We need the housing for the side gears of a robot wrist. Take the wrist centre as datum, with z along the bend axis. Two parallel shafts, at x = 0 and x = 102.5 mm, each run in two 20 x 42 x 12 bearings, with a shaft collar ending at z = 56 and a gear hub starting at z = 98. Their gears, 145 and 70 mm across, lie at z = 101 to 121.

On the second shaft a mitre pair about 47 mm across works round z = 0 and drives forward along x. The housing bolts to a face at x = 149, and also centres a 60 x 78 x 10 bearing at z = 56 to 66 that steadies the wrist. Tooth forces reach 1.9 kN, and the bearing shares a 3 kN payload. It swings ±122.5° past a 104 mm neck lying along -x, round the 106 mm head that holds that bearing and ends at z = 66, and over screw heads that reach up to z = -44. The gears are greased; build 1,000 a year.

This housing hangs at the far end of the arm and sees modest forces, so I cast it in A356 aluminium. Sand casting forms its two hollow rooms with cores.

All four bearing seats are bored to 41.98 mm for a tight fit, at z = 56 to 68 and 86 to 98. Above them, rooms of 150 and 75 mm leave 2.5 mm round the gears. They open at z = 125, where a flat face with ten M6 threads takes a cover.

A milled spigot of 60 mm carries the steadying bearing. Round the second shaft a nose reaches down to z = -38 and encloses the mitre gears in a 50 mm room. The nose is only about 32 mm in radius at z = 0, so at full swing it clears the neck by about 2 mm. Six M8 threads hold the joint face, and a 49 mm opening there lets the drive through.

The model, in CadQuery:

```python
"""Gear case."""

import math
import cadquery as cq

DRAFT = 1.5
NARROW = 0.02  # interference of a bearing ring
DRILL_POINT = 140
PITCH = {6: 1, 8: 1.25}


def polar(radius, angle, about=(0, 0)):
    return about[0] + radius * math.cos(math.radians(angle)), about[1] + radius * math.sin(math.radians(angle))


def grid(xs, ys):
    return [(x, y) for x in xs for y in ys]


MODULE = 2.5
SIDE_WHEEL_TEETH = 56
SIDE_PINION_TEETH = 26
BEARINGS = {"6004": (20, 42, 12), "61812": (60, 78, 10)}
HEAD_TOP = 66
BARREL_REAR = 149
MITRE_WAY = 50
SIDE_AT = (MODULE * (SIDE_WHEEL_TEETH + SIDE_PINION_TEETH) / 2, 0)


class CASE:
    radius = 88
    half = 52
    nose = 33
    bottom = -38
    under = 70
    floor = 98
    top = 125


CASE_SPOTS = grid((-38, 38), (-22, 22, 62))
COVER_SPOTS = [*(polar(81.5, k) for k in (70, 115, 158, 202, 245, 290)), (88, 58), (88, -58), (138, 38), (138, -38)]


def spun(points):
    """A solid of revolution about Z through (diameter, z) points."""
    return cq.Workplane("XZ").polyline([(d / 2, z) for d, z in points]).close().revolve(360, (0, 0, 0), (0, 1, 0))


def inset(path, by):
    """The inner corners of a counterclockwise path, drawn in."""
    corners = []
    for a, b, c in zip(path, path[1:], path[2:]):
        ab, bc = math.dist(a, b), math.dist(b, c)
        n = ((a[1] - b[1]) / ab, (b[0] - a[0]) / ab)
        m = ((b[1] - c[1]) / bc, (c[0] - b[0]) / bc)
        k = by / (1 + n[0] * m[0] + n[1] * m[1])
        corners.append((b[0] + k * (n[0] + m[0]), b[1] + k * (n[1] + m[1])))
    return corners


def drafted(about, radius, angle, corners, z0, z1):
    """A cast block, round about a point and drawn out to the corners; it narrows from z0 toward z1."""
    path = [polar(radius, -angle, about), *corners, polar(radius, angle, about)]
    sections = []
    for z, by in ((z0, 0), (z1, abs(z1 - z0) * math.tan(math.radians(DRAFT)))):
        r = radius - by
        start, end = polar(r, -angle, about), polar(r, angle, about)
        sections.append(
            cq.Workplane("XY", origin=(0, 0, z))
            .polyline([start, *inset(path, by), end])
            .threePointArc((about[0] - r, about[1]), start)
            .close()
            .val()
        )
    return cq.Workplane(obj=cq.Solid.makeLoft(sections, True))


def tapped(d, mouth, floor, plane, spots):
    """Threads from mouth to floor; the core hole goes two pitches further."""
    core, end = d - PITCH[d], floor - 2 * PITCH[d]
    tip = end - core / 2 / math.tan(math.radians(DRILL_POINT / 2))
    hole = spun([(0, tip), (core, end), (core, floor), (d, floor), (d, mouth), (0, mouth)]).val()
    return cq.Workplane(plane).pushPoints(spots).eachpoint(lambda loc: hole.moved(loc), True)


def shaft_room(teeth):
    """The gear room with the upper and lower bearing seats under it."""
    low, (_, bore, wide) = HEAD_TOP - 10, BEARINGS["6004"]
    fit, shoulder, room, lead = bore - NARROW, bore - 6, MODULE * (teeth + 2) + 5, 0.5
    return spun([
        (0, low), (fit + 2 * lead, low), (fit, low + lead), (fit, low + wide),
        (shoulder, low + wide), (shoulder, CASE.floor - wide),
        (fit, CASE.floor - wide), (fit, CASE.floor - lead), (fit + 2 * lead, CASE.floor),
        (room, CASE.floor), (room, CASE.top), (0, CASE.top),
    ])


def make_gear_case():
    low, x, rear = HEAD_TOP - 10, SIDE_AT[0], BARREL_REAR + 5.5

    # The gear case from the side: round about the bend axis, tapering to the joint face.
    half = CASE.half + 1.5
    case = drafted((0, 0), CASE.radius + 1.5, 76, [(rear, -half), (rear, half)], CASE.under, CASE.top)
    nose = drafted(SIDE_AT, CASE.nose + 1, 135, [(x + 2, -50), (rear, -50), (rear, 50), (x + 2, 50)], CASE.under, CASE.bottom)
    case = case.union(nose)

    # joint face
    case = case.cut(cq.Workplane("YZ", origin=(BARREL_REAR, 0, 0)).rect(400, 400).extrude(20))

    # spigot and its shoulder
    shoulder = CASE.under + 2
    case = case.cut(cq.Workplane("XY", origin=(0, 0, HEAD_TOP)).circle(108 / 2).extrude(shoulder - HEAD_TOP))
    spigot = BEARINGS["61812"][0] + NARROW
    case = case.union(spun([(0, low), (spigot, low), (spigot, HEAD_TOP), (65, HEAD_TOP), (65, shoulder), (0, shoulder)]))

    # gear rooms and bearings
    case = case.cut(shaft_room(SIDE_WHEEL_TEETH))
    case = case.cut(shaft_room(SIDE_PINION_TEETH).translate((x, 0, 0)))

    # mitre room and mitre way
    mitre_room = spun([(0, CASE.bottom), (MITRE_WAY + 2, CASE.bottom), (MITRE_WAY, CASE.bottom + 1), (MITRE_WAY, low), (0, low)])
    case = case.cut(mitre_room.translate((x, 0, 0)))
    case = case.cut(cq.Workplane("YZ", origin=(x, 0, 0)).circle((MITRE_WAY - 1) / 2).extrude(BARREL_REAR - x))

    # cover screws and joint screws
    case = case.cut(tapped(6, CASE.top, CASE.top - 14, "XY", COVER_SPOTS))
    case = case.cut(tapped(8, BARREL_REAR, BARREL_REAR - 17, "YZ", CASE_SPOTS))
    return case


result = make_gear_case()
```
